- Closes the back of a foam toy aircraft over its circuit board, and clamps foam and board to a frame below. 200,000 a year.
- Datum: board's top face at mid-aircraft; x aft, y right, z up, mm.
- Opening: x -20.8 to 13.8 in the middle (to y ±11), aft to 22.3 at y ±27, out to y ±30, cut into by 47.5 mm rotor openings centred at (0, ±42.3).
- Flush with the skin: flat at z 7.2 to y ±6.5, then z 6.2 at ±10.4, 5.2 at ±11.1, where the ridge meets the wing, and about 2.5 at ±24.
- The 0.8 mm board and the 1.4 mm frame lugs under it have 1.6 mm holes at (-14, -8) and (8, 8), reached from below.
- A 6.8 mm round power key at (-5.5, 0) moves 0.25 down. Its flange, 11.4 x 8.6 x 1, has its top at z 5.95 and end notches 1.4 wide and 1.4 deep, which must keep it from turning.
- A barometer at (5.5, 0) lies under a 6 x 6 x 4 soft foam pad, to be squeezed by 30%.

This cover is skin and clamp at once, so I mould it in ABS, 0.95 mm thick, following the back's surface.

Two bosses reach down to the board. A 1.4 mm tapping screw, 6 mm long, passes 1.4 mm of lug and 0.8 mm of board, which leaves 3.8 mm in the 1.1 mm pilot hole. Tightening it pulls the cover down on the foam and traps the board. No screw shows on top.

The key gets a 7.2 mm hole, 0.2 mm clear all round. Two small posts hang into its notches and stop it from turning. Its flange keeps 0.3 mm of play under the cover, so the cover never holds the switch down.

Over the barometer a 6 mm ring with a 3.9 mm bore ends 2.8 mm above the board. It squeezes the 4 mm pad by 30% round the sensor and leaves the middle of the foam loose.

The part in build123d (millimetres):

```python
"""Top cover. The middle of the spine. Two screws draw it and the frame together on the foam, and hold the board between them.

Here z is measured up from the floor under the aircraft; the brief's datum, the board's top face, lies at z = 27.3 (BOARD_TOP).
"""

import math
from functools import cache
from build123d import *

DRAFT = 1  # degrees on the bosses, the posts and the ring
PLAY = 0.2  # between mouldings that slide together
ROTOR_X, ROTOR_Y, ROTOR_STEP = 50.5, 42.3, 4.5
RIM_Z = 18.5  # underside of the frame and of the wing rotors' arms
ROTORS = {  # x, y, height of the pod's seam, bearing from the middle, spin seen from above (1 is anticlockwise)
    "front": (-ROTOR_X, 0, RIM_Z + ROTOR_STEP, 180, -1),
    "rear": (ROTOR_X, 0, RIM_Z + ROTOR_STEP, 0, -1),
    "right": (0, ROTOR_Y, RIM_Z, 90, 1),
    "left": (0, -ROTOR_Y, RIM_Z, 270, 1),
}
OPENING_D, OPENING_DRAFT = 47.5, 1.5
CHINE_Z, TAIL_Z = 23.5, 25.8  # the widest line, forward and aft
SKIN_Y = (0, 10, 17, 24, 30, 38, 52, 73)
SKIN = {  # x: heights at SKIN_Y of the top, then of the underside
    -102: ((27.4, 26.4, 25.4, 24.7, 24.6, 24.6, 24.6, 24.6), (21.3, 21.3, 21.3, 21.3, 21.3, 21.3, 21.3, 21.3)),
    -86: ((30.6, 29.2, 27.0, 25.2, 24.6, 24.6, 24.6, 24.6), (21.3, 21.3, 21.3, 21.3, 21.3, 21.3, 21.3, 21.3)),
    -71: ((33.0, 31.4, 29.0, 26.6, 25.0, 24.7, 24.7, 24.7), (21.3, 21.3, 21.3, 21.3, 21.4, 21.4, 21.4, 21.4)),
    -55: ((33.4, 31.9, 29.5, 27.1, 25.5, 25.0, 24.9, 24.9), (21.4, 21.4, 21.4, 21.4, 21.5, 21.6, 21.6, 21.6)),
    -38: ((33.6, 32.3, 30.1, 27.7, 26.3, 25.5, 25.1, 25.3), (21.6, 21.6, 21.6, 21.6, 21.7, 21.8, 21.8, 21.8)),
    -20: ((33.7, 32.6, 30.9, 28.8, 27.4, 26.7, 25.8, 25.7), (22.0, 22.0, 22.0, 22.0, 22.0, 22.1, 22.1, 22.2)),
    0: ((33.7, 32.7, 31.1, 29.6, 28.8, 28.2, 26.9, 25.8), (22.5, 22.5, 22.5, 22.5, 22.6, 22.7, 22.6, 22.2)),
    23: ((33.6, 32.7, 31.1, 30.0, 29.7, 29.3, 28.1, 25.9), (22.6, 22.6, 22.8, 23.1, 23.3, 23.5, 23.3, 22.1)),
    45: ((32.0, 31.5, 30.8, 30.1, 29.8, 29.2, 27.9, 26.0), (22.4, 22.5, 22.9, 23.4, 23.8, 24.2, 24.2, 23.0)),
    66: ((29.8, 29.8, 29.8, 29.7, 29.4, 28.7, 27.6, 26.2), (22.0, 22.2, 22.6, 23.2, 23.7, 24.1, 24.2, 23.2)),
    88: ((28.2, 28.2, 28.2, 28.2, 28.1, 27.9, 27.3, 26.2), (23.6, 23.6, 23.7, 23.9, 24.0, 24.0, 24.0, 23.2)),
}
SPINE = [(6.5, 34.5), (10.4, 33.5), (11.8, 31.6)]  # y, z
SPINE_LONG = 64
LINE_W, LINE_DEEP = 0.5, 0.35
HATCH = [(-20.5, 10.5), (-19, 12), (-19, 14), (-12.4, 23.6), (-6, 31), (19.3, 31), (22, 27), (14, 16), (13.5, 11)]
HATCH_T = 0.95
HATCH_PANEL = [(-10.5, 16), (8, 16), (6, 13), (-7.5, 13)]
HATCH_PANEL_END = (-10, 15.5)
HATCH_UNDER_Z, HATCH_BOSS_TOP = SPINE[0][1] - HATCH_T, 33.6
KEY_X = -5.5
KEY_D = 6.8
KEY_FLANGE = (11.4, 8.6, 1)
KEY_GUIDE_X = 5.2
KEY_PLAY = 0.3  # over the flange, so that the cover never holds the switch down
BARO_X, PAD_W, PAD_T, PAD_SQUEEZE, PAD_RING_BORE = 5.5, 6, 4, 0.3, 3.9  # a ring presses the foam down round the barometer
TRAY_TOP = 26.5
BOSS_D = 3.6
BOARD_SCREWS = [(-14, -8), (8, 8)]
PILOT_D = 1.1
BOARD_T = 0.8
BOARD_TOP = TRAY_TOP + BOARD_T
PAD_TOP = BOARD_TOP + (1 - PAD_SQUEEZE) * PAD_T


def both_sides(half):
    """A closed outline from its right half."""
    return [*((x, -y, *more) for x, y, *more in half if y), *reversed(half)]


def stroke(path, width=LINE_W):
    """The outline of a panel line along path."""
    points = [Vector(*p) for p in path]
    normals = [(b - a).normalized().cross(Vector(0, 0, 1)) for a, b in zip(points, points[1:])]
    mitres = [(m + n) * (width / 2 / (1 + m.dot(n))) for m, n in zip([normals[0], *normals], [*normals, normals[-1]])]
    return [(q.X, q.Y) for q in [p + m for p, m in zip(points, mitres)] + [p - m for p, m in zip(points, mitres)][::-1]]


def drafted(x, y, z, length, width, height, radius=0.0, draft=DRAFT):
    """A block centred on x, y that rises from z (or hangs, if height is negative) and narrows by its draft."""
    with BuildPart() as block:
        with BuildSketch(Plane.XY.offset(z)), Locations((x, y)):
            RectangleRounded(length, width, radius) if radius else Rectangle(length, width)
        extrude(amount=height, taper=draft)
    return block.part


def drafted_round(x, y, z, diameter, height, draft=DRAFT):
    """The same for a boss, peg or cored hole."""
    way = Plane((x, y, z), z_dir=(0, 0, math.copysign(1, height)))
    if not draft:
        return Solid.make_cylinder(diameter / 2, abs(height), way)
    return Solid.make_cone(diameter / 2, diameter / 2 - abs(height) * math.tan(math.radians(draft)), abs(height), way)


def lead_in(x, y, z, diameter, way):
    """The chamfered mouth of a hole that runs up (way 1) or down from z."""
    return Solid.make_cone(diameter / 2 + 0.2, diameter / 2 - 0.05, 0.25, Plane((x, y, z), z_dir=(0, 0, way)))


@cache
def wing_skin(sunk=0.0):
    """The blended wing before its plan is cut. Sunk, it is all that lies so far under the top."""
    across = [-y for y in SKIN_Y[:0:-1]] + list(SKIN_Y)
    sections = []
    for x, (top, under) in SKIN.items():
        lines = [[Vector(x, y, z) for y, z in zip(across, (*heights[:0:-1], *heights))] for heights in ([z - sunk for z in top], [z - 10 * bool(sunk) for z in under])]
        arches = [Edge.make_spline(line, parameters=across) for line in lines]
        sections.append(Wire([arches[0], Edge.make_line(lines[0][-1], lines[1][-1]), arches[1], Edge.make_line(lines[1][0], lines[0][0])]))
    return Solid.make_loft(sections)


@cache
def spine(sunk=0.0):
    """The flat-topped ridge between the front and rear openings."""
    half = [(y - 0.55 * sunk, z - sunk) for y, z in SPINE] + [(SPINE[-1][0] - 0.55 * sunk, TRAY_TOP)]
    with BuildPart() as ridge:
        with BuildSketch(Plane.YZ):
            Polygon(*half, *((-y, z) for y, z in reversed(half)), align=None)
        extrude(amount=SPINE_LONG / 2, both=True)
    return ridge.part


def waist(x):
    """Height at which a rotor opening is narrowest."""
    return TAIL_Z if x > 0 else CHINE_Z


@cache
def openings():
    """The four rotor openings, each widening both ways from its waist."""
    flare = 24 * math.tan(math.radians(OPENING_DRAFT))
    with BuildPart() as bore:
        with BuildSketch(Plane.XZ):
            Polygon((0, -24), (OPENING_D / 2 + flare, -24), (OPENING_D / 2, 0), (OPENING_D / 2 + flare, 24), (0, 24), align=None)
        revolve(axis=Axis.Z)
    return [Location((x, y, waist(x)), (0, 0, bearing + 180)) * bore.part for x, y, _, bearing, _ in ROTORS.values()]


def hatch_outline(gap=0.0):
    with BuildSketch() as outline:
        Polygon(*both_sides([(x + math.copysign(gap, x), y) for x, y in HATCH]), align=None)
    return outline.sketch


def panel_grooves(outlines, under, depth=LINE_DEEP):
    """Grooves of even depth in a curved skin; under(depth) is what lies below their floor."""
    with BuildPart() as grooves:
        with BuildSketch(Plane.XY.offset(CHINE_Z)):
            for outline in outlines:
                Polygon(*outline, align=None)
                Polygon(*((x, -y) for x, y in reversed(outline)), align=None)
        extrude(amount=14, dir=(0, 0, 1))
        add(under(depth), mode=Mode.SUBTRACT)
    return grooves.part


with BuildPart() as cover:
    add([wing_skin(), spine()])
    with BuildSketch(Plane.XY.offset(CHINE_Z + 1)):
        add(hatch_outline())
    extrude(amount=14, dir=(0, 0, 1), mode=Mode.INTERSECT)
    add([wing_skin(HATCH_T), spine(HATCH_T)], mode=Mode.SUBTRACT)
    add(openings(), mode=Mode.SUBTRACT)
    add(panel_grooves([stroke([*HATCH_PANEL, HATCH_PANEL_END], 0.4)], wing_skin, 0.2), mode=Mode.SUBTRACT)
    for x, y in BOARD_SCREWS:
        add(drafted_round(x, y, HATCH_BOSS_TOP, BOSS_D - 0.2, BOARD_TOP - HATCH_BOSS_TOP))
        add(drafted_round(x, y, BOARD_TOP, PILOT_D, HATCH_BOSS_TOP - BOARD_TOP, 0), mode=Mode.SUBTRACT)
        add(lead_in(x, y, BOARD_TOP, PILOT_D, 1), mode=Mode.SUBTRACT)
    for side in (-1, 1):  # the key's guides
        add(drafted(KEY_X + side * KEY_GUIDE_X, 0, HATCH_UNDER_Z + 0.1, 1.4, 1, -KEY_PLAY - KEY_FLANGE[2] - 1))
    add(drafted_round(BARO_X, 0, HATCH_UNDER_Z + 0.1, PAD_W, PAD_TOP - HATCH_UNDER_Z - 0.1))
    add(drafted_round(BARO_X, 0, PAD_TOP, PAD_RING_BORE, HATCH_UNDER_Z - PAD_TOP), mode=Mode.SUBTRACT)
    with Locations((KEY_X, 0, SPINE[0][1])):
        Hole(KEY_D / 2 + PLAY, 2 * HATCH_T)

result = cover.part
```
